One lifting frame has to show two inductive sensors, one at the bottom of its stroke and one at the top, where it is. It also has to carry the cam for the limit switches. This arm does both.

It is fixed to the rear face of an upright bar 25 mm square. Distances are from that bar's centre line, outboard. Each sensor is an M18 type with 8 mm range, its axis at 12.5 mm and its face 29 mm behind the bar's rear face; we want a gap of about 4 mm. The cam, a 12 mm plate, sits on the arm's outer end at 51.5 mm. A sheet guard at 87.5 mm closes the space. The only load is the spring of a limit switch. Twenty a year, in cement dust.

A gap of 4 mm from a sensor face 29 mm behind the bar calls for an arm 25 mm deep. S235 square bar of 25 mm gives that as bought, and steel is what an inductive sensor sees best. Its height suits as well: a sensor with 8 mm range wants a target of 3 × 8 = 24 mm.

The arm is sawn to 64 mm. It starts at the inboard edge of the upright bar, 12.5 mm inside the centre line, and ends at 51.5 mm, where the cam sits. So it laps the full 25 mm of the bar for its weld and stands out by 39 mm. The sensor's 18 mm face lies wholly over it.

There are no holes. Bar and cam are both welded on, so neither can shift against the other, and the sensors are set in their own nuts.

The model, in build123d:

```python
"""Lift flag. z runs outboard along the arm from its inboard end, which lies 12.5 mm inside the upright bar's centre line."""

from types import SimpleNamespace as Sizes
from build123d import *

CHAIN_12B = Sizes(pitch=19.05, roller=12.07, b1=11.68, b2=15.62, pin=5.72, wide=22.7, h=16.13, waist=12.9, plate=1.8, tooth=11.1)
SHAFT_Z = 2217
RISE, CENTRES, TAIL = 77, 101, 6  # pitches: upper anchor to sprocket, sprocket to idler, idler to lower anchor
IDLER_Z = SHAFT_Z - CENTRES * CHAIN_12B.pitch
ANCHOR_ZS = (SHAFT_Z - RISE * CHAIN_12B.pitch, IDLER_Z + TAIL * CHAIN_12B.pitch)  # the chain's end pins
FRAME_TOP = 690
ANCHOR_BAR = Sizes(w=25, l=FRAME_TOP - ANCHOR_ZS[1], tap=30, drill=36)
LIFT_FLAG = Sizes(l=64, z=550)
l = ANCHOR_BAR.w
w = ANCHOR_BAR.w
t = LIFT_FLAG.l
holes = ()
corner = 0

with BuildPart() as flat:
    with BuildSketch() as outline:
        Rectangle(l, w)
        if corner:
            fillet(outline.vertices(), corner)
        for x, y, d in holes:
            with Locations((x, y)):
                Circle(d / 2, mode=Mode.SUBTRACT)
    extrude(amount=t)

result = flat.part
```
